A camera inside a low carrier reads labels on racks through the middle of the carrier's steel load plate, and this part holds the window there. The plate has a round recess 176 mm across and 7.5 mm deep, a hole of 128 mm through its floor, and four M4 threads on a 158 mm circle. The window is an acrylic disc, 140 mm across and 4 mm thick, which lies on the recess's floor and must come out for cleaning and for greasing the lift below. Racks come down close to the plate, so nothing here may stand above it; the view must stay 128 mm wide, temperatures run from 5 to 40 °C, and 200 vehicles a year take one each.

The window needs an even hold round its edge, and no screws through the acrylic, which would crack there. A ring with an inner lip does that. It is round and stepped, so I turn it from S235 and blacken it.

It is 6 mm thick in a recess 7.5 mm deep, so its top lies 1.5 mm below the plate's and a rack can't touch it. A rebate 5 mm deep takes the disc and leaves a lip of 1 mm above it. Extruded acrylic sheet of 4 mm comes 3.8 to 4.2 mm thick, so in a rebate of just 4 mm a thin disc would have 0.2 mm of play and rattle, and a thick one would keep the ring 0.2 mm off the recess's floor and be pinched near the screws. Instead, a strip of soft foam, 5 mm wide and 1.5 mm thick, is stuck under the lip, where 0.8 to 1.2 mm is left for it, and it presses any disc onto the floor. The lip reaches in to 128 mm, the width of the hole below, so it takes nothing from the view.

The rebate is 141 mm across. The disc grows by about 0.2 mm in 20 K and has 1 mm of room.

The outside is 175.4 mm, which drops into the recess without force. The four M4 heads are countersunk and lie midway between rebate and rim.

The part in OpenSCAD (millimetres):

```openscad
// Centre ring.

$fn = 96;

CLEARANCE = 4.5;  // M4, ISO 273 medium
THREAD = 4;
SINK = 2.24;  // an ISO 10642 head over its thread
LEAD_IN = 0.5;
CENTRE_RING = 176;
CENTRE_HOLE = 128;
CENTRE_RING_T = 6;
CENTRE_PCD = 158;
GLASS_D = 140;
GLASS_T = 4;
FOAM_ROOM = 1;  // between disc and lip, for a soft foam strip 1.5 thick; the disc's thickness varies by 0.2 each way

eps = 0.01;

module circle_of(pcd, count, start = 0) {
    for (k = [0 : count - 1])
        rotate([0, 0, start + 360 * k / count])
            translate([pcd / 2, 0, 0])
                children();
}

// A through hole with a 90 degree countersink, its top face at z = 0.
module countersunk_hole(d, head_r, depth) {
    translate([0, 0, -depth - eps])
        cylinder(d = d, h = depth + 2 * eps);
    translate([0, 0, -head_r])
        cylinder(r1 = 0, r2 = head_r + eps, h = head_r + eps);
}

module centre_ring_section() {
    outer = CENTRE_RING / 2 - 0.3;
    inner = CENTRE_HOLE / 2;
    seat = GLASS_D / 2 + 0.5;
    lip = GLASS_T + FOAM_ROOM;

    polygon([
        [seat, 0],
        [outer - LEAD_IN, 0],
        [outer, LEAD_IN],
        [outer, CENTRE_RING_T - LEAD_IN],
        [outer - LEAD_IN, CENTRE_RING_T],
        [inner + LEAD_IN, CENTRE_RING_T],
        [inner, CENTRE_RING_T - LEAD_IN],
        [inner, lip],
        [seat, lip]
    ]);
}

difference() {
    rotate_extrude($fn = 360)
        centre_ring_section();
    translate([0, 0, CENTRE_RING_T])
        circle_of(CENTRE_PCD, 4, 45)
            countersunk_hole(CLEARANCE, SINK * THREAD / 2, CENTRE_RING_T);
}
```
